- A removable skirt that covers one wheel and its bearings on the side of a rail cart.
- Datum: y along the cart from its middle, z up from the ground.
- It closes the side from the cart's front corner at y = -1,785 to a door opening at y = -510. A channel's lower edge lies above it at z = 517; it may hang down to z = 70.
- Fixing points behind it, M8: y = -1,747, -1,120 and -535, each at z = 110 and 485.
- An emergency stop unit sits at y = -1,170, z = 310. Its well needs a 110 mm square opening, and four M6 screws on a 124 mm square hold it from outside.
- The door bolt's keeper is welded on at z = 305, next to the opening.
- People must see from outside where along the cart the wheel is. Its axle lies at y = -875, z = 200.
- 40 a year.

Six screws and no structural load make this a plain sheet: 3 mm S235, 1,275 x 441 mm. It weighs about 13 kg before the openings are cut, so one person can take it off. Its top edge stops 1 mm under the channel.

At 40 a year the sheet is laser-cut, and a pattern of openings costs only cutting time. The wheel is therefore marked by cut-outs in the shape of a bearing block in a ring, centred at y = -875 and z = 310. Bridges 14 mm wide, and 11 mm where the block's foot meets the ring on each side, hold the parts that would otherwise drop out.

The six fixing holes are 9 mm for M8. The stop unit's screws can't be reached from behind once the panel is on, so their holes are drilled to 8.7 mm for M6 self-clinching nuts. The sheet stays flat beside the door opening, where the keeper is welded on before painting.

The model, in FreeCAD:

```python
"""Front far panel. The origin is the middle of the emblem, at y = -875, z = 310 on the cart.
Here x runs along the cart's y, y is up, and z = 0 lies halfway through the sheet."""

import FreeCAD as App
import Part
from FreeCAD import Vector

DECK_T = 12
DECK_Z = 655
UNDER = DECK_Z - DECK_T
BODY_Y = 1785
EDGE_H = 126
EDGE_Z = UNDER - EDGE_H
AXLE_Y = (-875, 725)
SKIN, SKIRT_Z, SEAM = 3, 75, 1
SKIRT_TOP = EDGE_Z - SEAM
WALL_Y = BODY_Y - SKIN
SCREW_Z = (110, 485)
POST_W = 50
CORNER_GAUGE = 35
DOOR_Y = (-510, 275)
TOP_SCREW_Y, LOW_SCREW_Y = (-1120, 1170), (-1120, 1040)
EMBLEM_Z, EMBLEM_TOP, EMBLEM_HALF, EMBLEM_SLOT, EMBLEM_BRIDGE = 310, 105, 183, 6, 14
EMBLEM_BLOCK, EMBLEM_EYE, EMBLEM_RING, EMBLEM_RIM = (92, 40), 68, (90, 114), 155
STOP_Y = (-1170, 1205)
STOP_SCREW = 124
STOP_WINDOW = 110
HANDWHEEL_Y = (-1540, 1560)
HANDWHEEL_Z = 305
SHAFT_HOLE = 60
CLINCH = {3: 4.2, 4: 5.4, 5: 6.4, 6: 8.7}  # holes for self-clinching nuts
CLEAR = {3: 3.4, 4: 4.5, 5: 5.5, 6: 6.6, 8: 9, 10: 11, 12: 13.5, 14: 16, 16: 17.5, 20: 22, 24: 26}
SIDES = (-1, 1)
Z_AXIS = Vector(0, 0, 1)


# The cutters run from z = -SKIN to SKIN, past both faces of the sheet.
def circles(d, places):
    return [Part.makeCylinder(d / 2, 2 * SKIN, Vector(x, y, -SKIN)) for x, y in places]


def rectangle(x0, y0, x1, y1):
    return Part.makeBox(x1 - x0, y1 - y0, 2 * SKIN, Vector(x0, y0, -SKIN))


def polygon(*points):
    corners = [Vector(x, y, -SKIN) for x, y in points]
    return Part.Face(Part.makePolygon(corners + corners[:1])).extrude(Vector(0, 0, 2 * SKIN))


def ring(inner, outer):
    """A ring with its seam at the top, where the emblem has none of it."""
    hole, disc = [circles(2 * r, [(0, 0)])[0] for r in (inner, outer)]
    return disc.cut(hole).rotated(Vector(0, 0, 0), Z_AXIS, 90)


def square_of(pitch):
    return [(i * pitch / 2, j * pitch / 2) for i in SIDES for j in SIDES]


def shifted(places, by):
    return [(u + by[0], v + by[1]) for u, v in places]


def emblem():
    """The openings that mark a wheel: a hanging bearing block, held by bridges."""
    top, half, slot, bridge = EMBLEM_TOP, EMBLEM_HALF, EMBLEM_SLOT, EMBLEM_BRIDGE

    rim = ring(EMBLEM_RIM - slot, EMBLEM_RIM).common(rectangle(bridge / 2, -half, half, 34))
    gap = rectangle(EMBLEM_RIM - 2 * slot, -bridge / 2, EMBLEM_RIM + 2 * slot, bridge / 2)
    rim = rim.cut(gap.rotated(Vector(0, 0, 0), Z_AXIS, -42))

    arc = ring(*EMBLEM_RING).common(rectangle(bridge / 2, -half, half, half))
    arc = arc.cut(polygon((0, -60), (half, 60), (half, half), (0, half)))

    start = EMBLEM_BLOCK[0] / 2 + bridge
    frame = polygon((start, top), (start, top - slot), (half - slot, top - slot), (half - slot, 58),
                    (EMBLEM_RIM + 2, 46), (EMBLEM_RIM + 5, 41), (half, 55), (half, top))

    openings = [rim, arc, frame]
    openings += [s.mirror(Vector(0, 0, 0), Vector(1, 0, 0)) for s in openings]
    openings += circles(EMBLEM_EYE, [(0, 0)])
    width, height = EMBLEM_BLOCK
    openings.append(rectangle(-width / 2, top - height, width / 2, top))
    return openings


end = 0
handwheel = False

way, zero = SIDES[end], (-AXLE_Y[end], -EMBLEM_Z)
outer, inner, stop = way * BODY_Y, DOOR_Y[end], shifted([(STOP_Y[end], EMBLEM_Z)], zero)[0]
screws = [(y, z) for y in (way * (WALL_Y - CORNER_GAUGE), inner + way * POST_W / 2) for z in SCREW_Z]
screws += [(LOW_SCREW_Y[end], SCREW_Z[0]), (TOP_SCREW_Y[end], SCREW_Z[1])]

sheet = Part.makeBox(abs(outer - inner), SKIRT_TOP - SKIRT_Z, SKIN,
                     Vector(min(outer, inner) + zero[0], SKIRT_Z + zero[1], -SKIN / 2))

window = rectangle(stop[0] - STOP_WINDOW / 2, stop[1] - STOP_WINDOW / 2,
                   stop[0] + STOP_WINDOW / 2, stop[1] + STOP_WINDOW / 2)
window = window.makeFillet(4, [e for e in window.Edges if e.BoundBox.ZLength > SKIN])

cutters = emblem() + [window]
cutters += circles(CLINCH[6], shifted(square_of(STOP_SCREW), stop))
cutters += circles(CLEAR[8], shifted(screws, zero))
if handwheel:
    cutters += circles(SHAFT_HOLE, shifted([(HANDWHEEL_Y[end], HANDWHEEL_Z)], zero))

result = sheet.cut(cutters)
Part.show(result)
```
